- This plate joins the waist tube of a diver's leg frame to the harness. 20 a year.
- Datum: the middle of its rear face, level with the tube's axis.
- Behind it, two saddles clamp a 25 mm tube against the rear face. Each saddle is 24 mm wide, centred 53 mm left or right, and reaches from 24 mm below to 21 mm above. Its four 4.5 mm holes lie 7.5 mm to each side of its middle and 16.5 mm above and below; the screws enter from behind.
- In front, four belt spacers with M4 threads: 31 mm left and right at 52 mm up, and 25.5 mm left and right at 35 mm up.
- Behind, a bracket 85 mm wide, from 74 to 114 mm up, with 5.5 mm holes 17.5 mm left and right at 90 mm up. It clamps the harness's two shoulder straps, webbing 38 mm wide and 1.5 mm thick, against the rear face; from there they run up and forward over the plate's top edge.
- Load: 130 N upward from the tube, acting 206 mm ahead of the rear face; up to 150 N upward from the bracket, 62 mm behind it.
- Sea water, rinsed after use.

Everything fastens to two parallel faces, so a flat plate does the job: 6061-T6, cut by laser, then drilled, tapped and rounded along one edge.

The saddle screws set the thickness. An M4 thread 7.2 mm deep needs a hole of 8.4 mm, and a 10 mm plate keeps that hole blind. The tube's load bends the plate by 130 N x 201 mm = 26 N·m, and across the row of belt holes 76 mm of width is left, which gives about 21 MPa. The bracket's 10 N·m gives less.

The outline follows the neighbours. It is 130 mm wide where the saddles sit, from 24 mm below to 21 mm above the datum. Above that it narrows to the bracket's 85 mm, since no hole there lies further out than 31 mm. The spacers get 4.5 mm through holes, because their screws come from behind, and the bracket gets two M5 threads. Two M8 and two M5 threads near the tube's axis are spare.

The shoulder straps bend over the plate's top rear edge. Left square, that edge would chafe them, so it is rounded to 2 mm right across. The two top corners have the same radius, so that the rounds meet cleanly.

The model, in CadQuery:

```python
"""Back plate. Its rear face lies on y = 0."""

import cadquery as cq

PITCH = {3: 0.5, 4: 0.7, 5: 0.8, 6: 1, 8: 1.25}  # metric coarse
CLEAR = {3: 3.4, 4: 4.5, 5: 5.5}  # ISO 273 medium
PLATE_T, PLATE_W, PLATE_NECK_W = 10, 130, 85
PLATE_BOTTOM, PLATE_SHOULDER, PLATE_TOP = -24, 21, 114
STRAP_EDGE_R = 2  # the shoulder straps bend over the top rear edge; the top corners match it
HARNESS_HOLES = [(8, -43, 0), (8, 43, 0), (5, 0, 8.5), (5, 0, -8.5)]  # thread, x, z: spare
BELT_HOLES = [(-31, 52), (31, 52), (-25.5, 35), (25.5, 35)]
BRACKET_HOLES = [(-17.5, 90), (17.5, 90)]
SADDLE_X = 53
SADDLE_HOLES = [(x, z) for x in (-7.5, 7.5) for z in (-16.5, 16.5)]
SADDLE_THREAD = 7.2
FRONT = "XZ"  # a sketch on it is drawn in x and z, and its offsets run forward


def holes(points, d, depth):
    return cq.Workplane(FRONT).pushPoints(points).circle(d / 2).extrude(depth)


def drilled_depth(m, thread):
    return thread + 1.7 * PITCH[m]


PLATE_THREADS = HARNESS_HOLES + [(5, *at) for at in BRACKET_HOLES]
PLATE_SADDLE_HOLES = [(side * SADDLE_X + x, z) for side in (1, -1) for x, z in SADDLE_HOLES]

half = [
    (PLATE_W / 2, PLATE_BOTTOM),
    (PLATE_W / 2, PLATE_SHOULDER),
    (PLATE_NECK_W / 2, PLATE_SHOULDER),
    (PLATE_NECK_W / 2, PLATE_TOP),
]
plate = (
    cq.Workplane(FRONT)
    .polyline(half + [(-x, z) for x, z in half[::-1]])
    .close()
    .extrude(PLATE_T)
)
plate = plate.edges("|Y").filter(lambda e: abs(e.Center().x) < PLATE_W / 2 - 1).fillet(2)
plate = plate.edges("|Y").filter(lambda e: abs(e.Center().x) > PLATE_W / 2 - 1).fillet(1)

# y, z: it rounds only the top rear edge
section = (
    cq.Workplane("YZ")
    .moveTo(-2 * PLATE_T, 2 * PLATE_BOTTOM)
    .lineTo(0, 2 * PLATE_BOTTOM)
    .lineTo(0, PLATE_TOP - STRAP_EDGE_R)
    .tangentArcPoint((-STRAP_EDGE_R, PLATE_TOP), relative=False)
    .lineTo(-2 * PLATE_T, PLATE_TOP)
    .close()
    .extrude(PLATE_W, both=True)
)
plate = plate.intersect(section)

for m, x, z in PLATE_THREADS:
    plate = plate.cut(holes([(x, z)], m, PLATE_T))
plate = plate.cut(holes(BELT_HOLES, CLEAR[4], PLATE_T))
plate = plate.cut(holes(PLATE_SADDLE_HOLES, 4, SADDLE_THREAD))
plate = plate.cut(holes(PLATE_SADDLE_HOLES, 4 - PITCH[4], drilled_depth(4, SADDLE_THREAD)))

result = plate
```
